- Joins the starboard side skin of a small submarine to the flat coaming above it, behind their long seam, and keeps that seam watertight.
- Datum: y aft from the nose, x outboard and z up from the hull's axis.
- Skin: ABS, 4 mm thick, ending at z 85. The hull's outside radius is 149 at y 300, 156 at y 500, 150 at y 900, 143 at y 1,300 and 127 at y 1,550.
- Coaming: ABS, underside at z 85. A 6 mm dowel at y 905, x 111 locates it, half its 12 mm length in each piece.
- End frames begin at y 265 and y 1,570. Four frames between them will be notched to suit.
- A round gland of 15.9 mm crosses the seam at y 535, its axis at z 85.
- At 3 m depth, water presses coaming and lid down with about 9 kN, shared by both sides.
- Two a year.

The seam is only a butt joint between two edges, so the strip must give both sides a lap for adhesive. I rout it from ABS plate, the same plastic as its neighbours, so that all three bond and grow alike.

It is 15 mm high, from z 70 to 85, and 14 mm wide on top. The outer face follows the skin with 0.2 mm left for adhesive, which gives a sloping lap of at least 17 mm. With 9 kN over two strips 1,305 mm long, the coaming bears on the top with 9,000/(2 x 1,305 x 14) = 0.25 MPa, and the skin lap shears at about 0.2 MPa. Both are low for a structural adhesive.

The ends stop 0.2 mm short of the end frames. A half-round notch of 16 mm clears the gland, and a 6.1 mm hole, 6 deep, takes the dowel in the middle of the top face.

The model, in FreeCAD:

```python
"""Starboard sheer strip. Here x runs to port, so the strip lies at negative x."""

import math
import FreeCAD as App
import Part
from FreeCAD import Vector

UP, DOWN, AFT, PORT = Vector(0, 0, 1), Vector(0, 0, -1), Vector(0, 1, 0), Vector(1, 0, 0)
FAR = 400
HULL_ROWS = [(0, 0), (20, 59), (60, 90), (160, 126), (300, 149), (500, 156), (900, 150), (1300, 143), (1550, 127), (1750, 99), (1900, 60), (1955, 26)]  # y, radius
NOSE_Y = 167
FOREDECK_END = 235
AFTDECK_Y = 1600
TAIL_Y = 1750
SEAM_Z = 85
WALL = 4
BOND = 0.2
SPIGOT = 18
LAND = 30
LAND_YS = (FOREDECK_END + LAND + BOND, AFTDECK_Y - LAND - BOND)
SHEER_W, SHEER_H = 14, 15  # a strip behind each long seam laps shell and coaming
DOWEL_Y, DOWEL_D, DOWEL_L = 905, 6, 12  # locate the coaming by its middle
PLANE_Y = 535
ROOT_X = 151
GLAND_D = 16
GLAND_X = 72


def hole(at, along, d, depth, above=1):
    """A hole drilled from a point."""
    return Part.makeCylinder(d / 2, depth + above, at - along * above, along)


def polar(r, angle, z=0):
    return Vector(r * math.cos(math.radians(angle)), r * math.sin(math.radians(angle)), z)


def clamped_spline(points, start, end):
    """A smooth cubic through the points, by chord length, with these end derivatives."""
    knots = [0.0]
    for p, q in zip(points, points[1:]):
        knots.append(knots[-1] + (q - p).Length)
    spans = [v - u for u, v in zip(knots, knots[1:])]

    # equal curvature on both sides of each inner point gives the derivatives
    rows = [(0.0, start)]
    for i in range(1, len(points) - 1):
        a, b = 1 / spans[i - 1], 1 / spans[i]
        f, g = rows[-1]
        pull = (points[i] - points[i - 1]) * (3 * a * a) + (points[i + 1] - points[i]) * (3 * b * b)
        size = 2 * (a + b) - a * f
        rows.append((b / size, (pull - g * a) * (1 / size)))
    slopes = [end]
    for f, g in reversed(rows):
        slopes.append(g - slopes[-1] * f)
    slopes = slopes[::-1]

    poles = [points[0]]
    for i, span in enumerate(spans):
        poles += [points[i] + slopes[i] * (span / 3), points[i + 1] - slopes[i + 1] * (span / 3)]
    poles.append(points[-1])
    curve = Part.BSplineCurve()
    curve.buildFromPolesMultsKnots(poles, [4] + [2] * (len(points) - 2) + [4], knots, False, 3)
    return curve


def hull_line(inset):
    """The meridian in the XY plane, inset from the skin."""
    line = clamped_spline([Vector(r, y, 0) for y, r in HULL_ROWS], Vector(1, 0, 0), polar(1, 130))
    length = line.length()
    spots = [line.parameterAtDistance(length * (k / 60) ** 1.5, line.FirstParameter) for k in range(61)]
    ways = [line.tangent(u)[0] for u in spots]
    return clamped_spline([line.value(u) + Vector(-w.y, w.x, 0) * inset for u, w in zip(spots, ways)], ways[0], ways[-1])


HULL_TABLE = [(p.y, p.x) for p in hull_line(WALL + BOND).discretize(1001)]


def hull_r(y):
    """The radius inside the shell and its bond gap."""
    k = next(k for k in range(1, len(HULL_TABLE)) if HULL_TABLE[k][0] >= y)
    (y0, r0), (y1, r1) = HULL_TABLE[k - 1], HULL_TABLE[k]
    return r0 + (r1 - r0) * (y - y0) / (y1 - y0)


def hull_x(y, z):
    return math.sqrt(hull_r(y) ** 2 - z * z)


def hull_body():
    """The hull from the nose spigot to the tail spigot, solid."""
    first, last, count = NOSE_Y - 2 * SPIGOT, TAIL_Y + 2 * SPIGOT, 24
    stations = [first + (last - first) * k / (count - 1) for k in range(count)]
    return Part.makeLoft([Part.Wire([Part.makeCircle(hull_r(y), Vector(0, y, 0), AFT)]) for y in stations], True, False, False, 8)


def sheer_x(y):
    """The inner edge of the port sheer strip."""
    return hull_x(y, SEAM_Z) - SHEER_W


side = -1
dowel_hole = hole(Vector(side * (sheer_x(DOWEL_Y) + SHEER_W / 2), DOWEL_Y, SEAM_Z), DOWN, DOWEL_D + 0.1, DOWEL_L / 2)
gland_notch = hole(Vector(side * ROOT_X, PLANE_Y, SEAM_Z), PORT, GLAND_D, ROOT_X - GLAND_X)

y0, y1 = LAND_YS
z0 = SEAM_Z - SHEER_H
stations = [y0 + (y1 - y0) * k / 40 for k in range(41)]
points = [Vector(side * sheer_x(y), y, z0) for y in stations]
inner = Part.BSplineCurve()
inner.interpolate(points)
outer = Part.makePolygon([points[-1], Vector(side * FAR, y1, z0), Vector(side * FAR, y0, z0), points[0]])
profile = Part.Face(Part.Wire([inner.toShape()] + outer.Edges))

part = profile.extrude(UP * SHEER_H)
part = part.common(hull_body())
part = part.cut([gland_notch, dowel_hole])

result = part
Part.show(result)
```
